Design one jaw of a three-jaw air gripper; 6,000 a year. It slides 4 mm outward in a greased T-slot, 16.2 mm wide and 7 high at the floor, then 8.07 wide to the body's face at 12. Inward, the wide part ends in a round of 8.1 mm radius about a point 10.5 mm from the gripper's axis, and opens into a round chamber, 16 mm in diameter, about that axis. A cover lies at 10.8 within 9 mm of the gripper's axis. A T-rib, with 2.6 mm of room behind its head, drives the jaw at 37° to that axis: head 5 × 2.6 mm, neck 2.8, root radii 0.4. In the closed jaw its outer face, which leans inward as it rises, would meet the slot's floor 15.5 mm from the axis. It pushes with 251 N and pulls with 229 N axially. Fingers fit over 8 mm, 3 mm above the body, with two M4 screws at 12 pitch, 8 deep, and a 3 × 2 mm cross key midway, 20.5 mm out. They add 156 N inward or 142 N outward, 30 mm higher.

The rib bears on narrow lands and the fingers tip the jaw, so it is C45: milled from bar, induction hardened where it slides, ground and nickel plated.

The section is an inverted T. The stem is 7.97 mm wide before plating and guides sideways; the 16 mm flange, 6.9 high, takes the tipping. Undercuts 0.3 mm deep at the stem's root let the grinding wheel run out.

The sloping groove is 6 × 2.7 mm, so a 2.5 mm wheel can pass under its 2.4 mm lips. The lips' 0.4 mm chamfers clear the rib's root radii. A countersink at the nose leads the rib's neck in. The nose stops at 10.5 mm, under the cover.

The inner M4 hole ends about 1.4 mm from the groove, which leaves little room for a deeper thread. The weak place is the nose: the groove's side walls are 1 mm thick, and 0.7 mm where the undercuts cross. That needs a fatigue test.

CAD program (CadQuery, mm):

```python
"""Jaw. Its origin lies level with its underside, where the gripper's axis passes when it is closed."""

import math
import cadquery as cq

ANODISE_UM = 25
NICKEL_UM = 5
ANODISE = ANODISE_UM / 1000  # half of the layer grows outward
NICKEL = 2 * NICKEL_UM / 1000
BODY_D = 62
EDGE = 0.3  # broken edges and lead-ins
COARSE_PITCH = {3: 0.5, 4: 0.7, 5: 0.8}
DRILL_POINT = 140
JAW_W = 7.97  # 8 h9 once plated, for the fingers
SLIDE_PLAY = 0.06  # in width and in height, once anodised and plated
SLIDE_GAP = SLIDE_PLAY + ANODISE + NICKEL
SLOT_FLANGE_H = 7
JAW_H = 15
FLANGE_W, FLANGE_H = 16, SLOT_FLANGE_H - SLIDE_GAP
FLANGE_EDGE = 0.5
FLANGE_R = 11  # the flange tapers from here to the nose
JAW_END_R = 31
PAD_R = 10
NOSE_R, NOSE_H = 3.2, 10.5  # the nose runs under the cover
NOSE_FILLET = 0.76
JAW_CORNER = 0.4
PAD_EDGE = 0.2
UNDERCUT_W, UNDERCUT_DEPTH = 0.7, 0.3  # run-out of the grinding wheel
UNDERCUT_Z = FLANGE_H + 0.1  # just clear of the ground shoulder
KEY_W, KEY_DEPTH = 3, 2  # H9 cross slot, for the fingers
KEY_R = (PAD_R + JAW_END_R) / 2
FINGER_PITCH = 12
FINGER_THREAD = (4, 8, 9.2)  # M4, for the fingers
FINGER_HOLES_R = (KEY_R - FINGER_PITCH / 2, KEY_R + FINGER_PITCH / 2)
WEDGE_ANGLE = 37  # from the axis
RAMP_R = 15.5  # where the groove's floor meets the closed jaw's underside
GROOVE_W, GROOVE_H = 6, 2.7  # a wheel of 2.5 passes under the lips
GROOVE_CORNER = 0.3  # keeps the quench from cracking the nose
GROOVE_NECK_W = 3.2
LIP_T = 2.4  # with its gap, room for such a wheel under the rib's head
RIB_CORNER = 0.4  # ground radius at the root of the rib's head
LIP_EDGE = RIB_CORNER  # the chamfer of the jaw's lips clears it
MOUTH_R, MOUTH_D = NOSE_R + 0.5, 4.5  # place and size of the countersink that leads the rib's neck in between the lips


def half_section(*points):
    """A closed outline of (radius, height) points, to revolve about Z."""
    return cq.Workplane("XZ").polyline(points).close()


def rounded_rect(width, height, radius):
    return cq.Sketch().rect(width, height).vertices().fillet(radius)


def point_length(d):
    return d / 2 / math.tan(math.radians(DRILL_POINT / 2))


def blind_hole(d, depth, core, drilled, mouth):
    """The room of a tapped or reamed hole that goes down from z = 0: countersink, full size, drilled end and point."""
    return half_section((0, 0), (mouth / 2, 0), (d / 2, (d - mouth) / 2), (d / 2, -depth), (core / 2, -depth),
                        (core / 2, -drilled), (0, -drilled - point_length(core))).revolve(360, (0, 0, 0), (0, 1, 0))


def tapped_hole(d, depth, drilled, mouth=None):
    return blind_hole(d, depth, d - COARSE_PITCH[d], drilled, mouth or d + EDGE)


def countersink(d):
    """The room of a 90 degree countersink that goes down from z = 0."""
    return half_section((0, 0), (d / 2, 0), (0, -d / 2)).revolve(360, (0, 0, 0), (0, 1, 0))


def ramp_plane(z=0):
    """The floor of the T-groove of a closed jaw whose underside lies at z: x runs up the slope, and z points at the rib."""
    sin, cos = math.sin(math.radians(WEDGE_ANGLE)), math.cos(math.radians(WEDGE_ANGLE))
    return cq.Plane(origin=(RAMP_R, 0, z), xDir=(-sin, 0, cos), normal=(-cos, 0, -sin))


def flange_outline():
    """Half of the jaw's flange in plan, from the nose to the outer end."""
    return [(NOSE_R, JAW_W / 2), (FLANGE_R, FLANGE_W / 2), (JAW_END_R - JAW_CORNER, FLANGE_W / 2), (JAW_END_R, FLANGE_W / 2 - JAW_CORNER)]


def stem_outline():
    """Half of the jaw's stem in plan."""
    return [(NOSE_R, JAW_W / 2 - JAW_CORNER), (NOSE_R + JAW_CORNER, JAW_W / 2), (JAW_END_R - JAW_CORNER, JAW_W / 2), (JAW_END_R, JAW_W / 2 - JAW_CORNER)]


def root_outline():
    """Half of the stem in plan at its root, where the undercuts run round the corners and out through the end."""
    y = JAW_W / 2 - UNDERCUT_DEPTH
    return [(NOSE_R, y), (JAW_END_R - JAW_CORNER, y), (JAW_END_R, y - JAW_CORNER)]


def both_sides(half):
    return [(x, -y) for x, y in half] + half[::-1]


ramp = ramp_plane()
flange = cq.Workplane("XY").polyline(both_sides(flange_outline())).close().extrude(FLANGE_H)
stem = cq.Workplane("XY").polyline(both_sides(stem_outline())).close().extrude(JAW_H)
jaw = flange.union(stem)

# Step over the nose with the inner pad's broken corners, and the cross slot between the pads
jaw = jaw.cut(
    cq.Workplane("XZ")
    .center(0, NOSE_H + JAW_H / 2)
    .placeSketch(rounded_rect(2 * PAD_R, JAW_H, NOSE_FILLET))
    .extrude(FLANGE_W, both=True)
)
for side in (-1, 1):
    corner = cq.Plane(origin=(PAD_R + JAW_CORNER, side * JAW_W / 2, NOSE_H), xDir=(-1, side, 0), normal=(side, 1, 0))
    jaw = jaw.cut(
        cq.Workplane(corner)
        .center(JAW_W / 2, JAW_H / 2)
        .placeSketch(rounded_rect(JAW_W, JAW_H, NOSE_FILLET))
        .extrude(JAW_W / 2, both=True)
    )
jaw = jaw.cut(
    cq.Workplane("XY", origin=(KEY_R, 0, JAW_H - KEY_DEPTH))
    .box(KEY_W, FLANGE_W, KEY_DEPTH, centered=(True, True, False))
)
jaw = jaw.edges(">Z").chamfer(PAD_EDGE)

# Broken edges of the flange, and the undercuts at the stem's root
jaw = jaw.cut(
    cq.Workplane("YZ")
    .pushPoints([(side * FLANGE_W / 2, z) for side in (-1, 1) for z in (0, FLANGE_H)])
    .polygon(4, 2 * FLANGE_EDGE)
    .extrude(JAW_END_R)
)
jaw = jaw.cut(
    cq.Workplane("XZ")
    .pushPoints([(JAW_END_R, 0)])
    .polygon(4, 2 * EDGE)
    .extrude(FLANGE_W, both=True)
)
jaw = jaw.cut(
    cq.Workplane("XY", origin=(0, 0, UNDERCUT_Z))
    .pushPoints([(BODY_D / 2, 0)])
    .rect(BODY_D, FLANGE_W)
    .polyline(both_sides(root_outline()))
    .close()
    .extrude(UNDERCUT_W)
)

# Sloping face and T-groove with its countersunk mouth
jaw = jaw.cut(countersink(MOUTH_D).translate((MOUTH_R, 0, NOSE_H)))
groove = cq.Plane(origin=ramp.origin, xDir=ramp.yDir, normal=ramp.xDir)
jaw = jaw.cut(
    cq.Workplane(groove)
    .center(0, GROOVE_H / 2)
    .placeSketch(rounded_rect(GROOVE_W, GROOVE_H, GROOVE_CORNER))
    .extrude(JAW_END_R, both=True)
)
jaw = jaw.cut(
    cq.Workplane(groove)
    .pushPoints([(side * GROOVE_NECK_W / 2, GROOVE_H) for side in (-1, 1)])
    .polygon(4, 2 * LIP_EDGE)
    .extrude(JAW_END_R, both=True)
)
jaw = jaw.cut(cq.Workplane(ramp).box(BODY_D, GROOVE_NECK_W, GROOVE_H + LIP_T, centered=(True, True, False)))
jaw = jaw.cut(
    cq.Workplane(ramp)
    .workplane(offset=GROOVE_H + LIP_T)
    .box(BODY_D, BODY_D, JAW_H, centered=(True, True, False))
)
for r in FINGER_HOLES_R:
    jaw = jaw.cut(tapped_hole(*FINGER_THREAD).translate((r, 0, JAW_H)))

result = jaw
```
